- This cam stays with the frame in a folding drone arm's hinge. With a sprung cam below it, it must press the arm onto both of its stops, 111° apart.
- Datum: hinge axis at the top of the arm's knuckle, x outboard, z up.
- Frame: roof at z 2.5; round recess 12.35 across; slot 4.2 wide running inboard to x -9.6, above z 0.2.
- Arm: bore 12, which also turns on this piece below z 0.
- Centre: a sleeve with a 7.04 shank, to be held permanently.
- Sprung cam: flat face at z -2.9 at both stops. Two lobes 1.2 high, ramps of 12°, tops 52° wide that rise another 0.45 to a crest in the middle. Their line stands 55.5° either side of the x axis at the stops.
- Spring: 123 N at the stops, 199 N at most.
- The rotor tries to fold the arm with 0.57 N m.
- Rain, grit; 6,000 a year.

The cam needs hard ramps, a key and a true bore in a piece 12 mm across. All of its shapes press straight, so it is sintered steel, hardened, with the bore ground to 7 mm. The 7.04 mm shank is then a press fit.

Two lobes face down, 1.2 mm high with 12° ramps. Their torque is 123 × 1.2 / 0.209 = 0.70 N m, above the rotor's 0.57 even without friction. Each top is 51° wide. That width makes the ramps overlap by 0.4 mm at both stops, so the spring always pushes the arm home. The tops rise another 0.45 mm to a crest, which pushes an arm let go midway toward a stop.

The disc is 11.95 mm across and serves as the arm's upper journal. A tongue 4 mm wide reaches 9.5 mm inboard into the frame's slot and takes the torque.

The part in CadQuery (millimetres):

```python
"""Front fixed cam."""

import math
import cadquery as cq

FOLD = 111
KNUCKLE_BORE = 12
STOP_X = 4
CAM_D = KNUCKLE_BORE - 0.05
CAM_TOP = 2.35
CAM_DISC = (0.9, 1.6)
TANG = (9.5, 4)
FIXED_BORE = 7
LOBE_H, LOBE_RAMP, LOBE_HALF, LOBE_CREST, LOBE_GRIP = 1.2, 12, 26, 0.45, 0.4


def polar(r, degrees):
    return r * math.cos(math.radians(degrees)), r * math.sin(math.radians(degrees))


def oblong(x0, x1, y0, y1):
    return [(x0, y0), (x1, y0), (x1, y1), (x0, y1)]


def peg(z, d, length):
    """A round peg or hole, d across, with its seam on +y, clear of the lobes."""
    return cq.Workplane("XY", origin=(0, 0, z)).circle(d / 2).extrude(length).rotate((0, 0, 0), (0, 0, 1), 90)


def lobed_disc(z, way, thickness, half_top):
    """A cam with two lobes on its face at z. Their flanks rise at 50 degrees; their tops slope from a crest, so that an arm let go on its way runs on to a stop."""
    rows = [(-half_top - LOBE_RAMP, 0), (-half_top, LOBE_H), (0, LOBE_H + LOBE_CREST), (half_top, LOBE_H), (half_top + LOBE_RAMP, 0)]
    sections = [
        cq.Wire.makePolygon([cq.Vector(*polar(r, angle), z + way * height) for r, height in oblong(3, 7, -0.5, top)], close=True)
        for angle, top in rows
    ]
    lobe = cq.Workplane(obj=cq.Solid.makeLoft(sections, True))
    return (
        cq.Workplane("XY", origin=(0, 0, z))
        .rect(2 * CAM_D, 2 * CAM_D)
        .extrude(-way * thickness)
        .union(lobe)
        .union(lobe.rotate((0, 0, 0), (0, 0, 1), 180))
        .intersect(peg(-5, CAM_D, 10))
    )


def tang():
    """The fixed cam's inboard side, which keys it to the frame."""
    reach, width = TANG
    plan = [(-reach, 0.15 - width / 2), (-STOP_X, -width / 2), (-STOP_X, width / 2), (-reach, width / 2 - 0.15)]
    return (
        cq.Workplane("XY", origin=(0, 0, 0.2))
        .polyline(plan)
        .close()
        .extrude(CAM_TOP - 0.2)
        .edges("|Z and <X")
        .fillet(0.8)
    )


def fixed_lobe(fold):
    """Half the angle of the fixed lobes' tops, which fits the detent to the arm's travel."""
    return abs(fold) / 2 - LOBE_HALF - LOBE_RAMP * LOBE_GRIP / LOBE_H


result = (
    lobed_disc(-CAM_DISC[0], -1, CAM_DISC[0] + CAM_TOP, fixed_lobe(FOLD))
    .union(tang())
    .cut(peg(-3, FIXED_BORE, 6))
)
```
